On the tilt shaft of a welding positioner, a ball bearing and a worm wheel's hub are 14 mm apart. Something must fill that gap and pass the clamping force from one to the other.

Measured from the bearing's face:

- The bearing's inner ring has a bore of 50 mm and a face reaching out to 64 mm diameter. The seal and outer ring beyond must not be touched.
- The wheel hub's face is at 14 mm: bore 50, outside 70. The bore has a 1 mm chamfer and a keyway 14 mm wide and 3.8 mm deep, which runs out through the face.
- The shaft between them is 49.97 mm.
- The first 5 mm lie inside an 80 mm opening of the fixed housing.

An M12 screw in the shaft's end clamps the stack with up to 40 kN. Everything turns together at about 3 rpm, in an oily, dusty place. The faces must be parallel, or they bend the shaft. 120 a year.

This is a plain ring, and its outside diameter is the main choice. I choose 60 mm: 2 mm inside the edge of the inner ring's face, so it can't rub on the seal, and 10 mm clear of the housing all round.

The bore is 50.2 mm. It slides freely over the 49.97 mm shaft, yet stays central enough to bear evenly. The ring's section is π/4 × (60² − 50.2²) = 848 mm², so 40 kN loads it with 47 MPa. At the hub, the chamfer leaves a face from 52 mm out and the keyway takes another 44 mm²: π/4 × (60² − 52²) − 44 = 660 mm², pressed with 61 MPa. C45 takes that without settling, and the clamp stays tight.

It is turned from bar, parted off and faced to 14 mm. Facing gives the parallel ends that the bearing needs. Blackening is enough protection in an oily place.

CAD program (CadQuery, mm):

```python
"""Shaft spacer."""

import cadquery as cq

OUTPUT_BORE = 50
SPACER_L, SPACER_D = 14, 60

SPACER_BORE = OUTPUT_BORE + 0.2

result = (
    cq.Workplane("XY")
    .circle(SPACER_D / 2)
    .circle(SPACER_BORE / 2)
    .extrude(SPACER_L)
)
```
